- Ground contact for a spraying drone that lands on two tubular skids; each skid has two of these.
- The skid is a level, painted aluminium tube, 28 mm outside, with its axis 27 mm above the ground.
- The tube starts to bend upward 29.8 mm from the foot's centre on the tighter side. The foot must stay on the straight part.
- It is fitted from the tube's end and must hold its place without tools or hardware.
- Worst landing: 270 N straight down on one foot.
- Stubble, stones, wet soil, sun, pesticide residue and daily rinsing.
- 6,000 a year.

The tube's height sets the outside: 27 mm radius all round, so the foot works at any angle on the tube. A 58 mm length puts each end 29 mm from the centre, just short of the bend.

EPDM stands sun and water and stretches enough to hold itself. The bore is 27.2 mm for a 28 mm tube, a 3% stretch, which grips without glue and still lets a worn foot be pulled off.

It is pressed in a two-part mould round a mandrel. Two grooves, 4 mm deep, divide the outside into three ribs that can bite into soil and flex on stones. Rib edges carry 2 mm radii, and the ends taper so that stubble slides past. The middle rib also has a small recess, 12 × 5 mm and 2.5 mm deep.

The model, in CadQuery:

```python
"""Foot. A ribbed collar along z, stretched over the skid."""

from math import radians, tan
import cadquery as cq

SKID_Z = 27
FOOT_L = 58
FOOT_BORE = 27.2
FOOT_POCKET = (5, 12, 2.5)


def pocket_section(length, width, inset=0):
    """A rectangle, moved inward and with its corners rounded."""
    return cq.Sketch().rect(length - 2 * inset, width - 2 * inset).vertices().fillet(1)


bore, r, end = FOOT_BORE / 2, SKID_Z, FOOT_L / 2
# (radius, z) points, to be revolved about z
half = [(bore, end), (r - 6, end), (r - 1, end - 4), (r, 13), (r - 4, 12), (r - 4, 8), (r, 7)]
foot = (
    cq.Workplane("XZ")
    .polyline([*half, *[(a, -z) for a, z in half[::-1]]])
    .close()
    .revolve(360, (0, 0, 0), (0, 1, 0))
    .edges("%CIRCLE")
    .filter(lambda e: e.radius() > r - 2)
    .fillet(2)
)

width, length, depth = FOOT_POCKET
pocket = (
    cq.Workplane("XZ", origin=(0, r, 0))
    .placeSketch(
        pocket_section(length, width),
        pocket_section(length, width, depth * tan(radians(5))).moved(cq.Location((0, 0, depth))),
    )
    .loft(ruled=True)
)

result = foot.cut(pocket)
```
